- A ring in the clamped stack of a turbo pump's stators. It sets the height between two of them, and spreads venting air round the rotor after a stop.
- Heights from the lower stator's top face.
- Below: that stator lies in a recess of radius 35.5, whose rim (outer radius 36.45) rises to 1.
- Above: a 0.4 mm stator, radius 35.45, must lie at 7.3. The next ring centres over it with a spigot of radius 35.48, 1.2 high.
- Round it: a housing bore of radius 36.5. The vent port opens there up to 4.6, fed through a 0.5 mm jet.
- Inside: a smooth disc of radius 32.5 up to 1.85; blades of radius 33.5 from 3.5 to 5.5, needing 0.5 of gap. Air should enter between disc and blades.
- Load: 100 N from a chamber, 480 N of air pressure, and the squeeze of four M4 screws.
- High vacuum. 1,500 a year.

Air from one port would strike one side of the rotor, so the ring must first lead it all the way round. Turning suits it, as every fit is round and shares one axis; the material is 6061-T6.

- **Gallery:** the lower 6 mm of the outside is held to radius 35.48. That centres the ring in the recess below, and leaves a 1 mm wide channel to the housing, from 1 to 6 high, which the vent port meets.
- **Holes:** six of 0.5 mm, evenly spaced and centred at 2.6, open between disc and blades. Together they pass 1.2 mm², six times the jet's 0.2 mm², so the jet alone sets the speed of venting. It is also far less than the channel's 10 mm², 5 mm² each way, so the air goes all the way round before it enters. Holes of 2 mm would pass 19 mm², and most of the air would enter by those nearest the port.
- **Bore:** radius 34 gives the blades their 0.5 mm.
- **Seat above:** a recess of radius 35.5, with its floor at 7.3, takes the stator and the next ring's spigot.
- **Strength:** the wall is 1.48 mm. At the holes it has 319 mm², so chamber and air pressure cause 580/319 = 1.8 MPa. The squeeze of the four screws, at about 3 kN each, adds 12,000/319 = 38 MPa; 6061-T6 yields at about 275 MPa.

The part in OpenSCAD (millimetres):

```openscad
// Vent spacer.

$fn = 96;

STACK_R = 36.5;
WALL_R = 34;
SLIP = 0.05;
DRAG_Z = 86;
DRAG_GAP = 0.25;
DRAG_T = 4;
DISC_T = 1.6;
DISC_ROOM = DISC_T + 2 * DRAG_GAP;
DISC_Z = [for (k = [0:3]) DRAG_Z + DRAG_GAP + k * (DISC_ROOM + DRAG_T)];
DRAG_STATOR_Z = [for (k = [0:2]) DISC_Z[k] + DISC_T + DRAG_GAP];
ROW_GAP = 0.6;
LOW_PITCH = 4.8;
ROWS = [for (k = [0:3]) 107.8 + k * LOW_PITCH];  // underside
STATOR_T = 0.4;
STATOR_Z = [for (k = [1:3]) ROWS[k] - ROW_GAP - STATOR_T];

// each pair of half rings lies in a recess, in which the next spacer centres
RING_R = STACK_R - SLIP;
NEST_R = 35.5;
NEST_PLAY = 0.02;
NEST_H = 1;

// height, stator, spigot; its long spigot leaves a gallery behind the vent port
VENT_SPACER = [STATOR_Z[0] - DRAG_STATOR_Z[2] - DRAG_T, STATOR_T, 6];
VENT_HOLES = [30:60:330];  // angles
VENT_HOLE_Z = 2.6;
VENT_HOLE = [0.5, 2];  // diameter, depth; so small that the air spreads round the gallery first

// Half a section, (radius, height), to revolve.
module spacer_section(height, stator, spigot) {
    top = height + stator + NEST_H;
    polygon([
        [NEST_R - NEST_PLAY, 0],
        [NEST_R - NEST_PLAY, spigot],
        [RING_R, spigot],
        [RING_R, top],
        [NEST_R, top],
        [NEST_R, height],
        [WALL_R, height],
        [WALL_R, 0]
    ]);
}

module make_spacer(size) {
    rotate_extrude($fn = 360)
        spacer_section(size[0], size[1], size[2]);
}

difference() {
    make_spacer(VENT_SPACER);
    for (a = VENT_HOLES)
        rotate([0, 0, a])
            translate([NEST_R, 0, VENT_HOLE_Z])
                rotate([0, -90, 0])
                    cylinder(d = VENT_HOLE[0], h = VENT_HOLE[1]);
}
```
